Owners of a robot vacuum must be able to free its brush roller of hair with bare hands, so the cover under the roller comes off often. From the body's centre on the floor (mm, z up, nose at -y), it fills a recess from x -79.4 to 87.4 and y -5.9 to 56, with its ceiling at z 13. Above the ceiling the chassis offers ledges at the rear, in 12 wide windows at x ±30, and at the front, along the front edges, at y -10.7, of 19.8 wide openings at x ±41.5. A finger hollow, 15 wide, breaks the middle of each of these edges and reaches to y -17.2, which leaves a ledge about 2.5 wide at each end. The roller turns about y 22, z 18, with a radius of 18.4 and a length of 144, and has 5 wide gaps in its fins at x ±23.5. Its bearing cap ends at x 80.1 and must not creep outward. At the other end the boss of the drive's bush, 12.8 in diameter about the roller's axis, reaches in to x -75.4. A strip with a rubber lip is screwed underneath, behind the roller, at x ±23.5 and ±66, y 46.5. Rug edges strike the front. 100,000 a year.

Frequent opening calls for latches that bend without cracking, so the guard is moulded in polycarbonate, with a 1.6 mm wall.

Two tabs at the rear hook 1.5 mm over their ledges. Two latches at the front snap in after them. Each latch is folded like a hairpin, which fits a longer spring into the low recess, and carries a finger tab and two barbs that bite about 1 mm.

The mouth is 147.6 x 33.5 mm, a little longer than the roller. Two bars, 3 mm wide, cross it in the gaps of the fins and keep rugs and leads out.

The sole lies 3 mm above the floor, and its front rises to 10 mm over a length of 13 mm, so a rug edge slides under. At the rear it steps up to 6.2 mm to take the strip. An upright rib at x 80.2 stands less than 0.3 mm from the bearing cap and keeps the roller on its drive.

The part in FreeCAD (millimetres):

```python
"""Roller guard."""

import math

import FreeCAD as App
import Part
from FreeCAD import Vector

DRAFT = 1
DEEP_DRAFT = 0.6
SHUT_OFF = 5
THIN_CORNER_R = 0.8
RIB_ROOT_R = 0.5
SMALL_PILOT = 1.8
SMALL_BOSS = 5
Z_BELLY = 11
TAB = 10
TAB_REACH = 1.5
ROLLER_AT = (22, 18)
FIN_R = 18.4
GUARD, Z_GUARD, MOUTH, BAR_X, BAR_W = (-79, 87, -5.5, 55.6), 13, (-73.8, 73.8, 5, 38.5), 23.5, 3
GUARD_SOLE = (-5.5, 11), (3, 10), (16, 3), (40.1, 3), (40.3, 6.2), (53, 6.2), (55.6, 11)
GUARD_LEDGE, LEDGE_DEPTH, GUARD_WALL = (-76.3, 76.3, 1.1, 38.5), 0.5, 1.6
GUARD_SCREWS, GUARD_TABS, LATCH_X = tuple((x, 46.5) for x in (-66, -23.5, 23.5, 66)), (-30, 30), 41.5
DRIVE_BUSH = (10, 6)
FAR = 200


def oblong(x0, x1, y0, y1, z0, z1, r):
    """A block with its upright edges rounded."""
    block = Part.makeBox(x1 - x0, y1 - y0, z1 - z0, Vector(x0, y0, z0))
    return block.makeFillet(r, [e for e in block.Edges if abs(e.CenterOfMass.z - (z0 + z1) / 2) < 1e-4])


def grown(corners, by):
    """The counterclockwise polygon with each side moved out by the same distance."""
    moved = []
    for i, (u, v) in enumerate(corners):
        before, after = corners[i - 1], corners[(i + 1) % len(corners)]
        a = Vector(u - before[0], v - before[1], 0).normalize()
        b = Vector(after[0] - u, after[1] - v, 0).normalize()
        reach = by / (1 + a.dot(b))
        moved.append((u + reach * (a.y + b.y), v - reach * (a.x + b.x)))
    return moved


def across(corners, x0, x1):
    """A polygon in (y, z), extruded from x0 to x1."""
    points = [Vector(x0, v, w) for v, w in corners]
    return Part.Face(Part.makePolygon(points + points[:1])).extrude(Vector(x1 - x0, 0, 0))


def along(corners, y0, y1):
    """A polygon in (x, z), extruded from y0 to y1."""
    points = [Vector(u, y0, w) for u, w in corners]
    return Part.Face(Part.makePolygon(points + points[:1])).extrude(Vector(0, y1 - y0, 0))


def tapered(x0, x1, y0, y1, z0, z1, draft=DRAFT, r=0):
    """A block on z0, narrowing by its draft toward z1, where r rounds its edge."""
    lean = (z1 - z0) * math.tan(math.radians(draft))
    block = across([(y0, z0), (y1, z0), (y1 - lean, z1), (y0 + lean, z1)], x0 - 1, x1 + 1)
    block = block.common(along([(x0, z0), (x1, z0), (x1 - lean, z1), (x0 + lean, z1)], y0 - 1, y1 + 1))
    if r:
        block = block.makeFillet(r, [e for e in block.Edges if abs(e.CenterOfMass.z - z1) < 1e-4])
    return block


def guard_body(wall):
    """The guard's tray, or with a wall the room in it."""
    x0, x1, _, _ = GUARD
    sole = [*GUARD_SOLE, (GUARD[3], 30), (GUARD[2], 30)]
    side = [(x0, 30), (x0, Z_BELLY), (x0 + 1.8, 0), (x1 - 5.5, 0), (x1, Z_BELLY), (x1, 30)]
    return across(grown(sole, -wall), -FAR, FAR).common(along(grown(side, -wall), -FAR, FAR))


top, (y, z), wall = Z_GUARD - 0.1, ROLLER_AT, GUARD_WALL
floor = GUARD_SOLE[-2][1] + wall

skin = guard_body(0).cut(guard_body(1.25))
bars = [skin.common(Part.makeBox(BAR_W, 40, top, Vector(x - BAR_W / 2, y - 20, 0))) for x in (-BAR_X, BAR_X)]

ledge = oblong(*GUARD_LEDGE, 0, top, 1).cut(guard_body(LEDGE_DEPTH))

room = guard_body(wall)
corner = max((e for e in room.Edges if abs(e.CenterOfMass.z - floor) < 1e-4), key=lambda e: e.CenterOfMass.y)
room = room.makeFillet(THIN_CORNER_R, [corner])

guard = guard_body(0).cut(room)
guard = guard.cut(Part.makeBox(2 * FAR, 2 * FAR, FAR, Vector(-FAR, -FAR, top)))
guard = guard.cut(oblong(*MOUTH, 0, top, 1))
guard = guard.cut(Part.makeCylinder(FIN_R + 1, MOUTH[1] - MOUTH[0], Vector(MOUTH[0], y, z), Vector(1, 0, 0)))
guard = guard.cut(ledge)
guard = guard.fuse(bars).removeSplitter()
guard = guard.cut(Part.makeCylinder(DRIVE_BUSH[0] / 2 + 1.8, 3, Vector(GUARD[0], y, z), Vector(1, 0, 0)))
guard = guard.fuse(tapered(80.2, 81.7, y - 6, y + 6, 4, top + 2))  # keeps the roller on its drive

boss_top_r = SMALL_BOSS / 2 - (top - 7) * math.tan(math.radians(DRAFT))
bosses = [Part.makeCone(SMALL_BOSS / 2, boss_top_r, top - 7, Vector(*at, 7)) for at in GUARD_SCREWS]
guard = guard.fuse(bosses).removeSplitter()
feet = [
    e for e in guard.Edges
    if isinstance(e.Curve, Part.Circle) and len(e.Vertexes) == 1 and abs(e.CenterOfMass.z - floor) < 1e-4
]
guard = guard.makeFillet(RIB_ROOT_R, feet)
for at in GUARD_SCREWS:
    guard = guard.cut(Part.makeCylinder(SMALL_PILOT / 2, top, Vector(*at, 0)))

for x in GUARD_TABS:
    tab = [
        (GUARD[3] - wall, 12),
        (GUARD[3], 12),
        (GUARD[3], Z_GUARD + 0.1),
        (GUARD[3] + 0.4 + TAB_REACH, Z_GUARD + 0.1),
        (GUARD[3] + 0.4 + TAB_REACH, 14.7),
        (GUARD[3] - wall, 14.7),
    ]
    guard = guard.fuse(across(tab, x - TAB / 2, x + TAB / 2))

# latches: a hairpin spring with a finger tab, and a barb at each side
for x in (-LATCH_X, LATCH_X):
    spring = tapered(x - 12, x + 12, -10.4, -3.9, Z_BELLY + 0.3, 23, DEEP_DRAFT, r=2)
    spring = spring.common(tapered(x - 9.5, x + 9.5, -FAR, FAR, Z_BELLY + 0.3, 23, SHUT_OFF))
    guard = guard.fuse(spring)
    guard = guard.cut(tapered(x - 11, x + 11, -9.1, GUARD[2] - 0.1, Z_BELLY, 21.7, DEEP_DRAFT, r=0.6))
    guard = guard.fuse(oblong(x - 7, x + 7, -12.6, -9.2, Z_BELLY - 0.2, Z_BELLY + 1.3, 1))
    for side in (1, -1):
        barb = [(-10, Z_GUARD + 0.1), (-11.7, Z_GUARD + 0.1), (-11.7, Z_GUARD + 0.7), (-10, Z_GUARD + 4)]
        guard = guard.fuse(across(barb, x + side * 7.2, x + side * 8.9))

result = guard.removeSplitter()
Part.show(result)
```
